Two posts carry the portal of a benchtop liquid handler. One design must serve left and right; we need 300 a year.

Measure up from the foot and inward from the visible outer face.

- Foot: stands on a 5 mm base plate with two M4 screws from below, 30 mm apart front to back, 10 mm in.
- Rear face: takes a 10 mm thick crossbeam, with M4 screws at heights 254, 290 and 326 mm, 12 mm in.
- Top: a frame rests on it at 388 mm, with one M3 screw, central, 10 mm in.
- Front and rear: the covers' edges stand 46.8 mm apart. The post fills that gap, flush with the covers.

The sideways drive pushes the pair of posts with 10 N at the crossbeam's height. Indoors, wiped clean.

The post is both structure and visible trim, so its outer face must stay whole. I mill it from aluminium 6061-T6, 388 x 46 x 20 mm, which leaves a 0.4 mm seam at each cover.

Two pockets, 215 x 16 mm and 15 mm deep, open on the hidden inner face. They take out 0.28 kg and leave a 5 mm skin with three ribs. They start above the foot's threads and end 14.5 mm below the lowest crossbeam screw, so every thread sits in solid metal.

Stiffness is ample. Treated as a free post with 5 N at 290 mm and I = 15,400 mm⁴, it bends 5 x 290³/(3 x 69,000 x 15,400) = 0.04 mm.

The crossbeam threads are cut in both long edges. Turned round, the same piece then fits the other side. M4 threads are 14 mm deep. Paint covers the outside, with the threads masked.

CAD program (OpenSCAD, mm):

```openscad
// Upright. Lies along x from its foot; the face on z = 0 is the grey band between the covers.

$fn = 96;

WIDTH = 532;
HEIGHT = 403;
FOOT_H = 5;
BASE_T = 5;
BAND_W = 46;
UPRIGHT_T = 20;
UPRIGHT_WEB = 5;
GUIDE_T = 5;
SIDE_X = WIDTH / 2;
BASE_Z = FOOT_H + BASE_T;
COVER_Z = HEIGHT - GUIDE_T;
SIDES = [-1, 1];
UPRIGHT_SCREWS = [-15, 15];
CROSS_Z = 300;
CROSS_SCREW_X = 254;
CROSS_SCREWS = [-36, 0, 36];

length = COVER_Z - BASE_Z;
eps = 0.01;

// Hole of the given depth to either side of z = 0; a thread is drawn at its major diameter.
module drill(d, depth) {
    cylinder(d = d, h = 2 * depth, center = true);
}

module rounded_rectangle(size, r) {
    offset(r = r)
        square([size[0] - 2 * r, size[1] - 2 * r], center = true);
}

difference() {
    translate([0, -BAND_W / 2, 0])
        cube([length, BAND_W, UPRIGHT_T]);

    for (s = SIDES)
        translate([132, s * 21 / 2, UPRIGHT_WEB])
            linear_extrude(UPRIGHT_T - UPRIGHT_WEB + eps)
                rounded_rectangle([215, 16], 6);

    for (y = UPRIGHT_SCREWS)
        translate([0, y, UPRIGHT_T / 2])
            rotate([0, 90, 0])
                drill(4, 14);

    translate([length, 0, UPRIGHT_T / 2])
        rotate([0, 90, 0])
            drill(3, 12);

    // tapped in both edges, so that one piece serves left and right
    for (s = SIDES, z = CROSS_SCREWS)
        translate([CROSS_Z - BASE_Z + z, s * BAND_W / 2, SIDE_X - CROSS_SCREW_X])
            rotate([90, 0, 0])
                drill(4, 14);
}
```
